- Main half of an optical module's housing; carries everything.
- Datum, mm: x from rear, y from centre, z from label face.
- Cage: 13.55 wide, stop at x 47.5, belly open for the rear 10.4.
- Cover: seam z 6.3, toes held at x 10.4; two M1.6 screws at x 50.4, y ±4.7, tips z 7.85.
- LC plugs: ports 4.69 square, axes y ±3.125, z 4.4; catch x 54.1, port end x 45.2; latch ears 4.3 wide, label side.
- Optics: 2.9 barrels; 4.0 flanges at x 43.2 to 44, then a 0.6 gasket. Cans 4.7, x 37.5 to 40.9, on a 1.0 pad squeezed 0.2; their headers up to 5.6, x 36.3 to 37.5.
- Board: 11.6 wide, z 5.3 to 6.3, x 10.35 to 33, notches 1.7 at x 13.5. Chip faces z 4.4, x 23.5; pad 2.0, squeezed 0.4.
- Handle: 1.3 axle at x 55.2, z 8.65; heels reach 1.4, about 110 N each. Shut, its grip stops at x 53.6; its detent leaf's nose would reach x 52.9 and z -0.6 unbent, and is held bent about 0.1.
- Spring 1.9, x 48.5 to 54.8, z 7.85, under slider.
- EMI collar: 0.08 spring strip round body and cover, x 37.3 to 47.3; side catches from x 41.6, z 2.8.
- 0 to 70 °C; 200,000 yearly, no machining.

This many seats in one piece, with no machining allowed, means a die casting. I use zinc, nickel plated, with 1° of draft on the channel's inner walls. The channel opens to the belly, so board and optics drop straight in. A front slide forms the ports and a slide on each flank forms the hooks for the cover.

From x 48.4 forward the port block also covers the ports on the belly side, so one casting guides the plug. Ears enter through a passage 4.4 wide and spring into windows behind the shoulders at x 54.1.

Screw holes are blind: their floors at z 7.35 stay 0.6 above the ports. The axle lies in open slots 1.4 wide. Notches beside them stop the heels; 0.4 of metal remains beneath.

A pedestal rises to z 2.8, leaving the chips' pad 1.6. The spring's trough is closed at both ends, so the spring stays put before the slider goes on.

The part in build123d (millimetres):

```python
"""Body."""

from build123d import *

WIDTH, HEIGHT, STOP, OPEN_END = 13.55, 8.55, 47.5, 10.4
SEAM = 6.3
FLOOR = 1
INSIDE = 12.1
TAIL_H, TAIL_WALL, TAIL_LEAD, TAIL_SLOPE, TAIL_TOP = 3.45, 0.7, 2.3, 4.4, 8.15
TOE_X, TOE_Z, HOOK_X, HOOK_Z = OPEN_END, 6.95, 11.7, 7.75
LABEL_X, LABEL_Z, LABEL_DEPTH = (12.7, 35.6), 1.2, 0.05
EDGE_R, DRAFT, PLAY = 0.25, 1, 0.1
NOSE_W, NOSE_Z, FRONT, CHEEK_X = 13.9, (-0.3, 10.45), 56.6, 53.9
CHEEK_FRONT = [(54.3, NOSE_Z[0], 1), (54.7, 3.3, 12), (CHEEK_X, SEAM)]  # corners in x and z, with their radii
BLOCK_X, BLOCK_W, DECK = 48.4, 12.3, 7.8  # port block inside the cover's skirts
PAD_TOP, PAD_Y, SEAT_Y = 9.4, 3.3, 4.4
RAIL_X, RAIL_W, RAIL_Z = 46.2, 3.2, 8  # the slider's bed
SCREW_X = 50.4
SCREW_Y = 4.7
HEAD_TOP = 10.35
SCREW_D = 1.6
SCREW_L = 2.5
PILOT_D = 1.45
PORT, PORT_PITCH, AXIS_Z, CATCH_X = 4.69, 6.25, 4.4, 54.1
PORT_END = CATCH_X - 8.9
KEY_W, KEY_DEPTH, EAR_W, EAR_DEPTH, WINDOW_X, LEAD_IN = 2.6, 1.2, 4.4, 1.1, 49.6, 0.2
BARREL_D = 2.9
FLANGE_X = (43.2, 44)
SADDLE_X = 42.4
HEADER_X, HEADER_L, HEADER_ROOM, CAN_D, CAN_L = 36.3, 1.2, 12.15, 4.7, 3.4
CAN_PAD, CAN_PAD_SQUEEZE = (3, 9.4, 1), 0.2
GASKET_W, GASKET_H, GASKET_T, GASKET_SQUEEZE = 11, 4.6, 0.6, 0.12
BOARD_T = 1
BACKSTOP_X = (9.4, 10.25)
BOARD_W = 11.6
BOARD_Z = SEAM - BOARD_T
BULKHEAD_X, BULKHEAD_GAP = (OPEN_END + 0.1, 11.2), 0.4
PEG_X, PEG_D, LEDGE_X, LEDGE_L, LEDGE_Y = 13.5, 1.6, (13.5, 29), 3, 5.2
CHIP_X = 23.5
CHIP_H = 0.9
GAP_PAD, GAP_PAD_SQUEEZE = (4, 9.4, 2), 0.4
PIVOT_X = 55.2
PIVOT_Z = 8.65
AXLE_D = 1.3
GRIP_X = (51.7, 55.1)
HEEL_L, HEEL_TIP = 1.4, (-0.2, 0.4)  # from the pivot
LEAF_X = (GRIP_X[0], 52.9)
LEAF_Y = (-5.9, 6.7)
LEAF_GAP = 0.7
RIDGE_X, RIDGE_Y, RIDGE_Z = (52.3, LEAF_X[1] + LEAF_GAP), (5.5, LEAF_Y[1]), -1.2  # bends the leaf 0.1 when shut and 0.45 as it passes
SPRING_D = 1.9
SPRING_X = (48.5, 54.8)
SPRING_Z = 7.85
STRIP = 0.08
BEND_R = 0.4
COLLAR_X = 37.3
FLAP_Y = 4.3
FLAP_R = 0.4
GROOVE_X, SIDE_GROOVE, BACK_GROOVE = 45.9, 0.4, 0.15  # room for the fingers' tips
SIDE_TAB_X, SIDE_TAB_Z, SIDE_TAB = 41.6, 2.8, (0.65, 1.1, 28)
SIDES = (-1, 1)
PORT_YS = [side * PORT_PITCH / 2 for side in SIDES]
PORT_Z = (AXIS_Z - PORT / 2, AXIS_Z + PORT / 2)
PEDESTAL_Z = BOARD_Z - CHIP_H - GAP_PAD[2] + GAP_PAD_SQUEEZE
CAN_X, CAN_BED = HEADER_X + HEADER_L + CAN_L / 2, CAN_D / 2 + CAN_PAD[2] - CAN_PAD_SQUEEZE
GASKET_SEAT = FLANGE_X[1] + GASKET_T - GASKET_SQUEEZE
IN_WALL = INSIDE / 2 + 0.4
HEEL_FACE = [(PIVOT_X, PIVOT_Z - AXLE_D / 2), (PIVOT_X - HEEL_L, PIVOT_Z + HEEL_TIP[0])]
CUT = Mode.SUBTRACT


def outline(*corners, mode=Mode.ADD):
    """A polygon in the open sketch; a corner's third number is its radius."""
    with BuildSketch(mode=Mode.PRIVATE) as shape:
        Polygon(*[corner[:2] for corner in corners], align=None)
        for u, v, radius in (corner for corner in corners if len(corner) == 3):
            fillet(shape.vertices().sort_by_distance((u, v, 0))[0], radius)
    face = shape.face()
    add(face if face.normal_at().Z > 0 else -face, mode=mode)


def span(u, v, radius=0, both=False, mode=Mode.ADD):
    """A rectangle in the open sketch between two pairs of limits; with both, also its twin at -v."""
    with Locations([(sum(u) / 2, side * sum(v) / 2) for side in (SIDES if both else [1])]):
        if radius:
            RectangleRounded(u[1] - u[0], v[1] - v[0], radius, mode=mode)
        else:
            Rectangle(u[1] - u[0], v[1] - v[0], mode=mode)


def across(width, middle=0):
    return middle - width / 2, middle + width / 2


def flanks(y):
    """The side view's plane on each side of the module."""
    return [Plane.XZ.offset(side * y) for side in SIDES]


def flank_edges(builder, width):
    return builder.edges().filter_by(lambda edge: abs(abs(edge.center().Y) - width / 2) < 0.001)


def port_cores():
    """The room of two LC plugs: their frames, the ways of their latches and of the latches' ears, and a lead-in."""
    ears_z = (PORT_Z[0] - EAR_DEPTH, AXIS_Z)
    with BuildPart() as cores:
        with BuildSketch(Plane.YZ.offset(PORT_END)):
            for y in PORT_YS:
                span(across(PORT, y), PORT_Z, 0.35)
                span(across(KEY_W, y), (PORT_Z[0] - KEY_DEPTH, AXIS_Z), 0.35)
        extrude(amount=FRONT - PORT_END)
        fillet(cores.edges().group_by(Axis.X)[0], 0.3)
        with BuildSketch(Plane.YZ.offset(WINDOW_X)):
            for y in PORT_YS:
                span(across(EAR_W, y), ears_z)
        extrude(amount=FRONT - WINDOW_X)
        for width, heights, radius in (PORT, PORT_Z, 0.35), (EAR_W, ears_z, 0):
            with BuildSketch(Plane.YZ.offset(FRONT - 2 * LEAD_IN)):
                for y in PORT_YS:
                    span(across(width, y), heights, radius)
            extrude(amount=2 * LEAD_IN, taper=-25)
    return cores.part


def collar_recess():
    """What the collar takes from both castings."""
    with BuildPart() as recess:
        with BuildSketch(Plane.XY.offset(-1)):
            outline((COLLAR_X - 0.1, WIDTH), (COLLAR_X - 0.1, FLAP_Y - 0.1, FLAP_R), (STOP, FLAP_Y - 0.1), (STOP, WIDTH))
            mirror(about=Plane.XZ)
        extrude(amount=HEIGHT + 2)
        with BuildSketch():
            span((COLLAR_X - 0.1, STOP), across(WIDTH))
        extrude(amount=1, both=True)
        with BuildSketch(Plane.YZ):
            span(across(WIDTH - 2 * STRIP), (STRIP, HEIGHT - STRIP), BEND_R)
        extrude(amount=STOP, mode=CUT)
        with BuildSketch(Plane.YZ.offset(GROOVE_X)):
            span(across(WIDTH), (0, HEIGHT))
            span(across(WIDTH - 2 * (STRIP + SIDE_GROOVE)), (STRIP + BACK_GROOVE, HEIGHT + 1), BEND_R, mode=CUT)
        extrude(amount=STOP - GROOVE_X)
    return recess.part


sweep_r = HEEL_L + PLAY
with BuildPart() as body:
    # Channel, with the sloped tail and the hooks for the cover's toes
    with BuildSketch(Plane.XZ):
        outline((0, 0.4, 0.4), (TAIL_LEAD, 0), (STOP, 0), (STOP, SEAM), (TOE_X - 0.1, SEAM), (TOE_X - 0.1, TOE_Z, 0.3),
                (HOOK_X, HOOK_Z, 0.2), (HOOK_X, TAIL_TOP, 0.2), (TAIL_SLOPE, TAIL_TOP, 0.4), (0, TAIL_H, 0.4))
    extrude(amount=WIDTH / 2, both=True)
    fillet(flank_edges(body, WIDTH).filter_by(lambda edge: edge.center().Z < 0.1 or edge.center().X < TAIL_LEAD), EDGE_R)
    with BuildPart(mode=CUT) as hollow:
        with BuildSketch(Plane.XY.offset(TAIL_TOP)):
            span((-1, SADDLE_X), across(INSIDE))
        extrude(amount=FLOOR - TAIL_TOP, taper=DRAFT)
        with BuildSketch(Plane.XZ):
            outline((-1, 0), (TAIL_WALL + 0.1, 0), (TAIL_WALL, TAIL_H, 0.2), (-1, TAIL_H))
            (rear, front), top = BULKHEAD_X, BOARD_Z - BULKHEAD_GAP
            outline((rear - 0.1, 0), (front + 0.1, 0), (front, top), (rear, top))  # bulkhead behind the host's connector
        extrude(amount=WIDTH, both=True, mode=CUT)
        fillet(hollow.edges().group_by(Axis.Z)[0], 0.4)

    # Label recess on both sides
    for plane in flanks(WIDTH / 2):
        with BuildSketch(plane):
            span(LABEL_X, (LABEL_Z, HEIGHT), 1)
        extrude(amount=LABEL_DEPTH, both=True, mode=CUT)
    with BuildSketch():
        span(LABEL_X, across(WIDTH - 2 * LABEL_Z), 1)
    extrude(amount=LABEL_DEPTH, mode=CUT)

    # Backstops behind the board's shoulders
    with BuildSketch(Plane.XY.offset(TOE_Z)):
        span(BACKSTOP_X, (LEDGE_Y, IN_WALL), 0.3, both=True)
    extrude(amount=FLOOR - TOE_Z, taper=-DRAFT)

    # Ledges and pegs for the board, pedestals for the thermal pads, backing for the collar's catches
    with BuildSketch(Plane.XY.offset(BOARD_Z - PLAY)):
        for limits in (sum(BACKSTOP_X) / 2, LEDGE_X[0] + LEDGE_L / 2), across(LEDGE_L, LEDGE_X[1]):
            span(limits, (LEDGE_Y, IN_WALL), 0.3, both=True)
    extrude(amount=FLOOR - BOARD_Z, taper=-DRAFT)
    with BuildSketch(Plane.XY.offset(SEAM - 0.1)):
        with Locations([(PEG_X, side * BOARD_W / 2) for side in SIDES]):
            Circle(PEG_D / 2)
    extrude(amount=FLOOR - SEAM, taper=-DRAFT / 2)
    with BuildSketch(Plane.XY.offset(PEDESTAL_Z)):
        span(across(GAP_PAD[0] + 0.6, CHIP_X), across(2 * IN_WALL), 0.1)
    extrude(amount=FLOOR - PEDESTAL_Z, taper=-3 * DRAFT)
    with BuildSketch(Plane.XY.offset(FLOOR)):
        span(across(CAN_L, CAN_X), across(2 * IN_WALL))
    extrude(amount=AXIS_Z - CAN_BED - FLOOR)
    with BuildSketch(Plane.XY.offset(SEAM)):
        span((SIDE_TAB_X - 0.6, FLANGE_X[0]), (IN_WALL - 0.8, IN_WALL), 0.3, both=True)
    extrude(amount=FLOOR - SEAM, taper=-DRAFT)

    # Seat of the collar, with a pocket for each side catch
    add(collar_recess(), mode=CUT)
    for plane in flanks(WIDTH / 2 - STRIP):
        with BuildSketch(plane):
            span((SIDE_TAB_X - 0.1, SIDE_TAB_X + SIDE_TAB[0] + 0.1), across(SIDE_TAB[1] + 0.3, SIDE_TAB_Z))
        extrude(amount=0.4, both=True, mode=CUT)

    # Nose: cheeks that follow the bail's arms, port block, screw pads with the axle's seats
    with BuildPart() as cheeks:
        with BuildSketch(Plane.XZ):
            outline((STOP, SEAM), (STOP, NOSE_Z[0], 0.3), *CHEEK_FRONT)
        extrude(amount=NOSE_W / 2, both=True)
        fillet(flank_edges(cheeks, NOSE_W).filter_by(lambda edge: edge.center().Z < SEAM - 0.1), 0.2)
    with BuildSketch(Plane.XZ):
        outline((BLOCK_X, NOSE_Z[0]), (FRONT, NOSE_Z[0], 0.3), (FRONT, DECK), (BLOCK_X, DECK))
    extrude(amount=BLOCK_W / 2, both=True)
    with BuildSketch(Plane.XY.offset(DECK)):
        span((BLOCK_X + 0.2, PIVOT_X - sweep_r), (PAD_Y, BLOCK_W / 2), both=True)
        span((PIVOT_X - sweep_r, FRONT), (PAD_Y, SEAT_Y), both=True)
    extrude(amount=PAD_TOP - DECK)
    with BuildSketch(Plane.XZ):
        with Locations((PIVOT_X, PIVOT_Z + 1)):
            SlotCenterToCenter(2, AXLE_D + PLAY, rotation=90)
    extrude(amount=BLOCK_W / 2, both=True, mode=CUT)

    # Blind cored holes, in which the screws form their threads
    with Locations([(SCREW_X, side * SCREW_Y, PAD_TOP) for side in SIDES]):
        CounterSinkHole(PILOT_D / 2, SCREW_D / 2 + 0.05, PAD_TOP - HEAD_TOP + SCREW_L + 0.5, counter_sink_angle=90)

    # Notches whose front faces stop the open bail's heels, and a ridge that stops its grip when shut and holds its leaf
    root, tip = [(PIVOT_X + PIVOT_Z - z, PIVOT_Z + x - PIVOT_X) for x, z in HEEL_FACE]
    rear, bottom = PIVOT_X - sweep_r, PIVOT_Z - sweep_r
    for side in SIDES:
        with BuildSketch(Plane.XZ.offset(side * SEAT_Y)):
            outline(root, tip, (tip[0] - 0.03, bottom, 0.08), (rear, bottom, HEEL_L), (rear, PIVOT_Z))
        extrude(amount=side * (BLOCK_W / 2 - SEAT_Y), mode=CUT)
    with BuildSketch(Plane.XZ.offset(-RIDGE_Y[1])):
        crest = RIDGE_X[0] + NOSE_Z[0] - RIDGE_Z
        outline((RIDGE_X[0], NOSE_Z[0]), (crest, RIDGE_Z, 0.2), (RIDGE_X[1], RIDGE_Z, 0.25), (RIDGE_X[1], NOSE_Z[0]))
    extrude(amount=RIDGE_Y[1] - RIDGE_Y[0])

    # The slider's rail, with a trough whose ends hold the spring short before the slider is laid on
    with BuildSketch(Plane.XY.offset(SEAM)):
        span((RAIL_X, FRONT), across(RAIL_W))
    extrude(amount=RAIL_Z - SEAM)
    with BuildSketch(Plane.YZ.offset(SPRING_X[0])):
        with Locations((0, SPRING_Z + 1)):
            SlotCenterToCenter(2, SPRING_D + PLAY, rotation=90)
    extrude(amount=SPRING_X[1] - SPRING_X[0] + PLAY, mode=CUT)

    # LC ports with their latch windows and catch shoulders
    add(port_cores(), mode=CUT)
    with BuildSketch(Plane.XY.offset(PORT_Z[0])):
        for y in PORT_YS:
            span((WINDOW_X, CATCH_X), across(EAR_W, y))
            span((CATCH_X, FRONT), across(KEY_W, y))
    extrude(amount=NOSE_Z[0] - PORT_Z[0], mode=CUT)

    # Saddles for the barrels, a groove with a lead-in for the flanges and the gasket, and room for the headers
    with BuildSketch(Plane.YZ.offset(SADDLE_X - 0.5)):
        with Locations([(y, AXIS_Z + 2) for y in PORT_YS]):
            SlotCenterToCenter(4, BARREL_D + PLAY / 2, rotation=90)
    extrude(amount=PORT_END - SADDLE_X + 0.5, mode=CUT)
    with BuildSketch(Plane.XZ):
        sill = AXIS_Z - GASKET_H / 2
        outline((FLANGE_X[0], SEAM), (FLANGE_X[0], sill), (GASKET_SEAT, sill), (GASKET_SEAT, SEAM - 0.5), (GASKET_SEAT + LEAD_IN, SEAM))
    extrude(amount=GASKET_W / 2, both=True, mode=CUT)
    with BuildSketch(Plane.XY.offset(SEAM)):
        span((HEADER_X - 0.5, HEADER_X + HEADER_L + 0.5), across(HEADER_ROOM), 0.3)
    extrude(amount=2 * (AXIS_Z - SEAM), mode=CUT)

result = body.part
```
